Cooling water at 4 bar flows through a round chamber milled into the aluminium wall of a welding head, and this lid shuts it. The chamber is 32 across; a recess round it, 37 across and 1.5 deep, holds an O-ring of 33 x 2, and the wall is flat and 10 or more thick for screws outside that. From the chamber's centre the head's edge lies 38 to one side, and another cover begins 34 below. Spatter and dust reach the outside, and the shop needs 300 a year.

Over the 37 mm recess the water pushes with at most 0.4 x 1075 = 430 N. Six M3 screws share that at 72 N each; there are six so that the lid stays flat on its O-ring, which is squeezed from 2 to 1.5.

The lid is a 60 x 52 plate of 6061, 4 thick, cut by laser and anodised, as water and weld fume both touch it. The upper part is milled down to 3. The water pushes the lid off the wall, so it bends between its two rows of screws, 50 apart: half the push, 215 N, at a lever of 25 - 7.9 makes 3700 N mm. Even if the lid were 3 thick all over, it would see 3700 / (52 x 3² / 6) = 47 MPa, a fifth of the 240 at which 6061-T6 yields.

The screws stand in two rows, 24 and 26 from the centre, so every hole passes outside the O-ring's recess. In the thick part their heads are sunk by 1, which brings all six to one level and lets one length of screw serve. The outline stays inside the head's edge and 6 clear of the cover below.

CAD program (build123d, mm):

```python
"""Water cover. The chamber's centre lies at x = 108, z = -280, and z points up; the lid seats on the head's wall at y = -58, and its outside looks toward -y."""

import math
from typing import NamedTuple
from build123d import *

PITCH = {3: 0.5, 4: 0.7, 5: 0.8, 6: 1, 8: 1.25, 10: 1.5, 12: 1.75, 16: 2}  # metric coarse
CLEAR = {3: 3.4, 4: 4.5, 5: 5.5, 6: 6.6, 8: 9, 10: 11, 12: 13.5}  # clearance holes
SINK = {3: 6, 4: 8, 5: 10, 6: 11, 8: 14.5, 10: 17.5, 12: 20}  # counterbores
LEAD = 0.5  # lead-in chamfer of bores, spigots and shaft ends
RAMP = 30  # slope of the edges that slide over an O-ring, degrees
CENTRE = [(0, 0)]


def polar(radius, angle, about=(0, 0)):
    return about[0] + radius * math.cos(math.radians(angle)), about[1] + radius * math.sin(math.radians(angle))


def grid(us, vs):
    return [(u, v) for u in us for v in vs]


def point(axis, level, spot=(0, 0)):
    return Vector(*{"X": (level, *spot), "Y": (spot[0], level, spot[1]), "Z": (*spot, level)}[axis[-1]])


def place(way, level, spot=(0, 0), turn=0):
    """A place whose z points along way, such as "-Y"."""
    plane = Plane(point(way, level, spot), x_dir=(0, 1, 0) if way[1] == "X" else (1, 0, 0), z_dir=point(way, int(way[0] + "1")))
    return plane.location * Rot(0, 0, turn)


class Holes(NamedTuple):
    """Round cuts from level start to level end. Kinds: drill, tap, ream (each blind or through), sink, bore, seat (a bore that fits), track (a ring-shaped face) and ramp (a flat cone on a hole's edge)."""
    name: str
    kind: str
    d: float
    axis: str
    start: float
    end: float
    at: list = CENTRE
    through: bool = False
    cored: float = 0  # what is open already, or what stands inside a track
    fine: float = 0  # pitch of a fine thread

    @property
    def way(self):
        return "-+"[self.start > self.end] + self.axis

    @property
    def pitch(self):
        return self.fine or PITCH[self.d]


class Flat(NamedTuple):
    """A rectangle (u0, v0, u1, v1) milled from level start down to level end: an open face, or a pocket with corners of radius r."""
    name: str
    axis: str
    start: float
    end: float
    span: tuple
    r: float = 0
    way = Holes.way


class Pocket(NamedTuple):
    """An outline milled from level start down to level end."""
    name: str
    axis: str
    start: float
    end: float
    outline: list
    through: bool = False


class Ramp(NamedTuple):
    """A lead-in from level start down to level end, on an edge that lies along y at x = edge and looks toward -x."""
    name: str
    start: float
    end: float
    edge: float
    sides: tuple
    axis = "Z"

    @property
    def foot(self):
        return self.edge + abs(self.end - self.start) / math.tan(math.radians(RAMP))


class Screws(NamedTuple):
    """Socket cap screws of grade 12.9, set with thread locker, at half torque where they bear on aluminium. Their heads, or their washers, bear at level and look along way."""
    name: str
    d: int
    length: int
    way: str
    level: float
    at: list
    washer: tuple = ()

    @property
    def sign(self):
        return int(self.way[0] + "1")

    @property
    def places(self):
        return [place(self.way, self.level, spot) for spot in self.at]

    @property
    def washers(self):
        return [(self.name + " washer", *range(1, len(self.at) + 1))] if self.washer else []

    def clear(self, end, start=None):
        return Holes(self.name + " holes", "drill", CLEAR[self.d], self.way[1], self.level if start is None else start, end, self.at, True)

    def sunk(self, start):
        return Holes(self.name + " counterbores", "sink", SINK[self.d], self.way[1], start, self.level, self.at)

    def tapped(self, start, through=None):
        end = self.level - self.sign * (self.length + math.ceil(1.5 * PITCH[self.d])) if through is None else through
        return Holes(self.name + " threads", "tap", self.d, self.way[1], start, end, self.at, through is not None)


class Plate(NamedTuple):
    """An outline that stands from level start to level end."""
    outline: list
    axis: str
    start: float
    end: float


def corners(*points):
    """Circles for an outline through corners (u, v, radius), anticlockwise."""
    circles = []
    for before, here, after in zip(points[-1:] + points, points, points[1:] + points[:1]):
        come, go = (Vector(*here[:2]) - Vector(*before[:2])).normalized(), (Vector(*after[:2]) - Vector(*here[:2])).normalized()
        radius = math.copysign(here[2], come.cross(go).Z) if len(here) > 2 else 0
        centre = Vector(*here[:2]) + Vector(-come.Y - go.Y, come.X + go.X) * (radius / (1 + come.dot(go)))
        circles.append((centre.X, centre.Y, radius))
    return circles


def oblong(u0, v0, u1, v1, r=0):
    """Circles for a rectangle with round corners; a slot has two."""
    return list(dict.fromkeys((round(u, 6), round(v, 6), r) for u, v in ((u1 - r, v0 + r), (u1 - r, v1 - r), (u0 + r, v1 - r), (u0 + r, v0 + r))))


def band(circles, inset=0):
    """A band drawn anticlockwise round circles (u, v, radius; negative in a hollow): for each, (start, middle, end) of its arc."""
    circles = [(u, v, r - inset) for u, v, r in circles]
    normals = [math.degrees(math.atan2(b[1] - a[1], b[0] - a[0]) - math.acos(round((a[2] - b[2]) / math.dist(a[:2], b[:2]), 13))) for a, b in zip(circles, circles[1:] + circles[:1])]
    arcs = []
    for (u, v, r), first, last in zip(circles, normals[-1:] + normals, normals):
        turn = (last - first) % 360 - 360 * (r < 0)
        arcs.append([polar(r, first + turn * share, (u, v)) for share in (0, 0.5, 1)])
    return arcs


def outline(circles, axis="Z", level=0, inset=0):
    """The face inside such a band, or inside one circle, square to the axis."""
    if len(circles) == 1:
        return Face(Wire.make_circle(circles[0][2] - inset, Plane(place("+" + axis, level, circles[0][:2], 45))))
    arcs, edges = [[point(axis, level, p) for p in arc] for arc in band(circles, inset)], []
    for arc, following in zip(arcs, arcs[1:] + arcs[:1]):
        if (arc[0] - arc[2]).length > 1e-6:
            edges.append(Edge.make_three_point_arc(*arc))
        if (arc[2] - following[0]).length > 1e-6:
            edges.append(Edge.make_line(arc[2], following[0]))
    return Face(Wire(edges))


def slab(circles, axis, start, end, draft=0, inset=0, mode=Mode.ADD):
    """Extrudes an outline from level start to level end, narrowing by its draft."""
    face, way = outline(circles, axis, start, inset), point(axis, math.copysign(1, end - start))
    extrude(face if face.normal_at().dot(way) > 0 else -face, abs(end - start), taper=draft, mode=mode)


def spin(circles, axis="Z", at=(0, 0), mode=Mode.ADD):
    """Revolves an outline of (radius, level) about an axis through the spot."""
    revolve(place("+" + axis, 0, at, 45) * outline(circles, "Y"), Axis(point(axis, 0, at), point(axis, 1)), mode=mode)


def post(d, axis, start, end, at=CENTRE, draft=0, mode=Mode.ADD):
    """Cylinders at the spots from level start to level end; with draft they narrow toward the end."""
    height, low = abs(end - start), (Align.CENTER, Align.CENTER, Align.MIN)
    with Locations(*[place("-+"[end > start] + axis, start, spot, 45) for spot in at]):
        if draft:
            Cone(d / 2, d / 2 - height * math.tan(math.radians(draft)), height, align=low, mode=mode)
        else:
            Cylinder(d / 2, height, align=low, mode=mode)


def machine(cuts):
    """Takes the listed faces, pockets and holes out of the piece that is being built."""
    for cut in cuts:
        down = math.copysign(1, cut.end - cut.start)
        if isinstance(cut, Flat):
            slab(oblong(*cut.span, cut.r), cut.axis, cut.start, cut.end, mode=Mode.SUBTRACT)
            continue
        if isinstance(cut, Pocket):
            slab(cut.outline, cut.axis, cut.start, cut.end, mode=Mode.SUBTRACT)
            continue
        if isinstance(cut, Ramp):
            slab(corners((cut.edge, cut.start), (cut.foot, cut.start), (cut.edge, cut.end)), "Y", *cut.sides, mode=Mode.SUBTRACT)
            continue
        if cut.kind == "track":
            spin(oblong(cut.cored / 2, min(cut.start, cut.end), cut.d / 2, max(cut.start, cut.end)), cut.axis, cut.at[0], Mode.SUBTRACT)
            continue
        post(cut.d, cut.axis, cut.start, cut.end, cut.at, (90 - RAMP) * (cut.kind == "ramp"), Mode.SUBTRACT)
        if cut.kind == "tap" and not cut.through:  # the tapping drill goes three pitches further
            post(cut.d - cut.pitch, cut.axis, cut.end, cut.end + down * 3 * cut.pitch, cut.at, mode=Mode.SUBTRACT)
        if cut.kind == "ream" and not cut.through:  # the drill before a reamer goes 1 further
            post(cut.d - 0.2, cut.axis, cut.end, cut.end + down, cut.at, mode=Mode.SUBTRACT)
        if cut.kind == "seat":
            post(cut.d + 2 * LEAD, cut.axis, cut.start, cut.start + down * LEAD, cut.at, 45, Mode.SUBTRACT)


HEAD_NEAR = -58
SKIN = 4
WATER_COVER, WATER_STEP = Plate(oblong(79, -308, 139, -256, 2), "Y", HEAD_NEAR - SKIN, HEAD_NEAR), -276
WATER_SCREWS = Screws("Water cover screw", 3, 10, "-Y", WATER_COVER.start + 1, grid((84, 134), (-266, -286, -302)))
WATER_CUTS = [Flat("step", "Y", WATER_COVER.start, WATER_SCREWS.level, (70, WATER_STEP, 148, -248), 6.5), WATER_SCREWS.sunk(WATER_COVER.start), WATER_SCREWS.clear(HEAD_NEAR)]
plate = WATER_COVER
cuts = WATER_CUTS

with BuildPart() as piece:
    slab(*plate)
    machine(cuts)

result = piece.part
```
